This cover closes the rear half of a pool robot's roof, behind the hinged lid. x from centre, y forward, z up from the floor; L is height above z = 137 − 0.114y.

- Stands on the deck at L 22.8, inside a step 140 half-wide that ends at y −149.
- Flush with the lid: roof at L 46.5; lid edge at y −20, swept back to −27 at the sides.
- Must keep the lid's Ø5 hinge pins (y −30, z 181.7, x ±48 and ±68) in open saddles; lid tongues at x ±50 to ±66 swing 118°.
- Bosses for 3.9 mm screws: L 34, (±86, −38), (±64, −80).
- Water outlet grille: Ø70.6 at (0, −63), held by an M4 bolt at (46, −54) that owners undo often. Its two ears bear at z 186.6 (R8 round the bolt) and, opposite, at L 43.9 (34 wide, out to x −41).
- Hand opening 121 wide, y −160 to −105; handle 133 wide behind y −144.
- Cable clamp Ø37 at (−102, −96), reached from above.
- Sun and chlorine; 20,000 a year.

The cover is a skin with many openings, all facing up, so it suits a plain two-part mould: ASA, 2.5 mm thick, with no slides.

Its front edge passes over the hinge. The skin's underside there lies about 0.2 mm above the pins, so screwing the cover down also locks the lid in its saddles and no hinge caps are needed. Two notches give the lid's tongues room to swing.

The screws sit in four wells that reach down to the bosses. Collars round the hand opening and the cable recess stiffen the skin where it is cut, and their outer rims are rounded by 1.2 mm for the hand and the cable. The recess is about 40 mm across, which clears the 37 mm clamp.

The grille rests in two sunken seats. Under one is a boss for a brass M4 insert, because the grille will be taken off often and a thread cut in ASA would wear.

The model, in FreeCAD:

```python
"""Rear cover."""

import FreeCAD as App
import Part
from FreeCAD import Vector
from math import acos, asin, atan2, cos, degrees, hypot, pi, radians, sin, tan

SIDES = (-1, 1)
WALL = 2.5
DRAFT = 1
BLEND = 1.2  # on the rims of the hand opening and the cable recess
CORNER_R = 1.2
ROOT_R = 0.6
WELL_CORNER_R = 0.3  # round a screw's head
GAP = 0.3
CLEAR_R = 2.15
TILT, RIM_Z = 6.5, 137
SHELL_BOW = 400
SHELL = [(0, 170.2, -182.2, 175.2, 31.2, 42.2, 46), (13, 158, -168, 167, 30, 45, 40), (25, 140, -149, 154, 24, 54, 28),
         (35, 121, -127, 132, 20, 60, 23), (43.8, 102, -103, 99, 19, 62, 16), (46.5, 86, -88, 77, 19, 59, 5)]
SEAM = SHELL[2]
ROOF = SHELL[-1][0]
DECK = 22.8
LID_EDGE_Y, LID_KNEE_X, LID_SWEEP = -20, 111, 11
HANDLE_HALF = 66.7
HANDLE_END_Y = -143.7
POCKET_HALF = 60
POCKET_FRONT = -105
POCKET_REAR = -160
CABLE_AT = (-102, -96)
RECESS_R = 20
COVER_SCREWS = [(s * x, y) for s in SIDES for x, y in ((86, -38), (64, -80))]
COVER_BOSS = 34  # level
LOCK_AT = (46, -54)
LOCK_SEAT_Z = 186.6
REST_X = -42
REST_W = 34
INSERT_R = 2.5
INSERT_L = 8
HINGE_Y = -30
HINGE_Z = 181.7
LID_OPEN = 118
TONGUE = (50, 66)
PUMP_Y = -63
DUCT_R = 33.2
GRILLE = (39.9, 43.9)  # levels of the outlet cover's spigot and of its rim's underside


def polar(r, angle, x, y):
    return x + r * cos(radians(angle)), y + r * sin(radians(angle))


def height(y, level=0):
    return RIM_Z + level - y * tan(radians(TILT))


def sloping(z, tilt=TILT):
    return App.Placement(Vector(0, 0, z), App.Rotation(Vector(1, 0, 0), -tilt))


def above(level):
    box = Part.makeBox(900, 900, 300, Vector(-450, -450, 0))
    return box.transformed(sloping(RIM_Z + level).toMatrix())


def block(x0, x1, y0, y1, z0, z1):
    return Part.makeBox(abs(x1 - x0), abs(y1 - y0), abs(z1 - z0), Vector(min(x0, x1), min(y0, y1), min(z0, z1)))


def rod(start, end, r, draft=0):
    """A round pin of radius r at its start, which narrows by the draft."""
    way = Vector(*end) - Vector(*start)
    if draft:
        return Part.makeCone(r, r - way.Length * tan(radians(draft)), way.Length, Vector(*start), way)
    return Part.makeCylinder(r, way.Length, Vector(*start), way)


def boss(x, y, tip, root, r):
    return rod((x, y, tip), (x, y, root), r, -0.6)


def tangents(circles):
    """The outward normal of the straight that leaves each circle, going round anticlockwise."""
    return [degrees(atan2(b[1] - a[1], b[0] - a[0]) - acos((a[2] - b[2]) / hypot(b[0] - a[0], b[1] - a[1])))
            for a, b in zip(circles, circles[1:] + circles[:1])]


def wrap(circles, grow, z):
    """The outline of arcs and straights round circles (u, v, r); a negative radius is an inside corner."""
    normals, edges = tangents(circles), []
    spot = lambda c, angle: Vector(*polar(c[2] + grow, angle, *c[:2]), z)
    for k, c in enumerate(circles):
        come, leave = normals[k - 1], normals[k]
        turn = (leave - come) % 360 - 360 * (c[2] < 0)
        edges.append(Part.Arc(spot(c, come), spot(c, come + turn / 2), spot(c, leave)).toShape())
        edges.append(Part.LineSegment(spot(c, leave), spot(circles[(k + 1) % len(circles)], leave)).toShape())
    return Part.Wire(edges)


def corners(u0, u1, v0, v1, r):
    return [(u0 + r, v0 + r, r), (u1 - r, v0 + r, r), (u1 - r, v1 - r, r), (u0 + r, v1 - r, r)]


def tapered(circles, start, end, grow, draft):
    """A wrapped outline drawn from one height to another, narrowing by the draft."""
    less = abs(end - start) * tan(radians(draft))
    return Part.makeLoft([wrap(circles, grow, start), wrap(circles, grow - less, end)], True, True)


def common_edges(part, *bodies):
    """The part's edges in which the bodies' surfaces meet."""
    skins = [Part.Compound(body.Shells) for body in bodies]

    def spot(edge, t):
        first, last = edge.ParameterRange
        return Part.Vertex(edge.valueAt(first + t * (last - first)))

    return [edge for edge in part.Edges
            if all(skin.distToShape(spot(edge, t))[0] < 0.02 for skin in skins for t in (0.1, 0.5, 0.9))]


def blend(part, body, r):
    """Adds the body to the part and rounds the edges in which they meet."""
    whole = part.fuse(body).removeSplitter()
    return whole.makeFillet(r, common_edges(whole, body, part))


def eased(body, r):
    """The body with the rim of its lower end rounded."""
    return body.makeFillet(r, [min(body.Edges, key=lambda e: e.CenterOfMass.z)])


def barrel(z, tilt, half, rear, front, rear_r, front_r, bow, grow=0):
    """A plan with straight sides, bowed ends and round corners, on a sloping plane."""
    plane, edges, ends = sloping(z, tilt), [], []
    half, bow = half + grow, bow + grow
    for way, y, r in ((-1, rear, rear_r + grow), (1, front, front_r + grow)):
        y = y / cos(radians(tilt)) + way * grow
        a = asin((half - r) / (bow - r))
        centre, mid = y - way * (bow - (bow - r) * cos(a)), (a + pi / 2) / 2
        right = [(half, centre), (half - r + r * sin(mid), centre + way * r * cos(mid)), (bow * sin(a), y - way * bow * (1 - cos(a)))]
        points = [(way * u, v) for u, v in right] + [(0, y)] + [(-way * u, v) for u, v in right[::-1]]
        ends.append([plane.multVec(Vector(u, v, 0)) for u, v in points])
    for points, following in zip(ends, ends[::-1]):
        edges += [Part.Arc(*points[k:k + 3]).toShape() for k in (0, 2, 4)]
        edges.append(Part.LineSegment(points[-1], following[0]).toShape())
    return Part.Wire(edges)


def shell(grow=0):
    """The body of the top: frame, covers and handle are cut from it."""
    rows = [barrel(RIM_Z + level + grow * cos(radians(slope)), TILT, *plan, SHELL_BOW, grow * sin(radians(slope)))
            for level, *plan, slope in SHELL]
    return Part.makeLoft(rows, True, False, False, 8)


def upright(row, low, high, grow=0):
    """The plan of one of the shell's rows, drawn straight up between two levels."""
    return Part.makeLoft([barrel(RIM_Z + level, TILT, *row[1:6], SHELL_BOW, grow) for level in (low, high)], True, True)


def hand_hole(grow=0):
    """The opening ahead of the handle, which widens upward."""
    plan = (POCKET_HALF + 0.6, POCKET_REAR, POCKET_FRONT, 11, 11, SHELL_BOW)
    return Part.makeLoft([barrel(z, 0, *plan, grow + (z - 160) * tan(radians(DRAFT))) for z in (140, 210)], True, True)


def handle_seat():
    return tapered(corners(-HANDLE_HALF, HANDLE_HALF, -220, HANDLE_END_Y, 1), 145, 200, 0, -DRAFT)


def lid_zone(grow=0):
    """The plan that the lid takes; the rest of the roof is the rear cover."""
    r = 20
    knee, tip = (LID_KNEE_X, LID_EDGE_Y - r, -r), (160, LID_EDGE_Y - LID_SWEEP, 2)
    return tapered([(-tip[0], *tip[1:]), (-knee[0], *knee[1:]), knee, tip, (160, 200, 2), (-160, 200, 2)], 120, 200, grow, 0)


def roof():
    """Lid and rear cover as one skin."""
    return shell().cut(shell(-WALL)).common(upright(SEAM, DECK, 60, -GAP))


KNUCKLE_R = (height(HINGE_Y, ROOF) - HINGE_Z) * cos(radians(TILT))


def notch_y():
    """The back of the rear cover's hinge notches, which the open lid just clears."""
    lean, slope = radians(LID_OPEN - TILT), tan(radians(TILT))
    return HINGE_Y - 0.8 - (KNUCKLE_R - (height(HINGE_Y, ROOF) - HINGE_Z) * cos(lean)) / (sin(lean) + slope * cos(lean))


def lock_ear():
    return [(*LOCK_AT, 8), (LOCK_AT[0] - 20, LOCK_AT[1] - 4, 9)]


def rest_ear(grow, level):
    """The ear opposite the lock, on which the outlet cover rests, from a level up."""
    plan = corners(REST_X, -20, PUMP_Y - REST_W / 2, PUMP_Y + REST_W / 2, 4)
    return tapered(plan, 180, 200, grow, -DRAFT).common(above(level))


inside = shell(-WALL / 2).common(upright(SEAM, DECK, 60, -GAP - 0.4))
cover = roof().cut(lid_zone(0.4))
cover = blend(cover, hand_hole(2.2).common(inside), CORNER_R)
cover = blend(cover, rod((*CABLE_AT, 160), (*CABLE_AT, 200), RECESS_R + 1.6, -DRAFT).common(inside), CORNER_R)
cover = cover.cut(hand_hole())
cover = cover.cut(handle_seat())
recess = rod((*CABLE_AT, 160), (*CABLE_AT, 200), RECESS_R - 0.4, -DRAFT)
cover = cover.cut(recess)
cover = cover.makeFillet(BLEND, common_edges(cover, hand_hole(), shell()) + common_edges(cover, recess, shell()))

# seats for the outlet cover's ears, the boss for its lock's insert, and the outlet
cover = cover.fuse(rest_ear(2.3, GRILLE[1] - WALL).common(inside)).removeSplitter()
cover = cover.cut(rest_ear(GAP, GRILLE[1]))
cover = cover.fuse(tapered(lock_ear(), LOCK_SEAT_Z - WALL, 195, 2.3, -DRAFT).common(inside)).removeSplitter()
cover = blend(cover, boss(*LOCK_AT, LOCK_SEAT_Z - INSERT_L - 1, LOCK_SEAT_Z - 1, 2 * INSERT_R), ROOT_R)
cover = cover.cut(tapered(lock_ear(), LOCK_SEAT_Z, 195, GAP, -DRAFT))
cover = cover.cut(rod((*LOCK_AT, 160), (*LOCK_AT, 195), INSERT_R))
cover = cover.cut(rod((0, PUMP_Y, 170), (0, PUMP_Y, 200), DUCT_R + 2.4, -DRAFT))

# screw wells and hinge notches
wells = [(x, y, height(y, COVER_BOSS)) for x, y in COVER_SCREWS]
cover = blend(cover, Part.Compound([rod((x, y, z), (x, y, z + 20), 6, -DRAFT) for x, y, z in wells]).common(inside), CORNER_R)
for x, y, z in wells:
    cover = cover.cut(eased(rod((x, y, z + WALL), (x, y, z + 20), 4, -DRAFT), WELL_CORNER_R))
    cover = cover.cut(rod((x, y, z), (x, y, z + WALL), CLEAR_R))
for s in SIDES:
    cover = cover.cut(block(s * (TONGUE[0] - 0.4), s * (TONGUE[1] + 0.4), notch_y(), 0, 170, 200))

result = cover
Part.show(result)
```
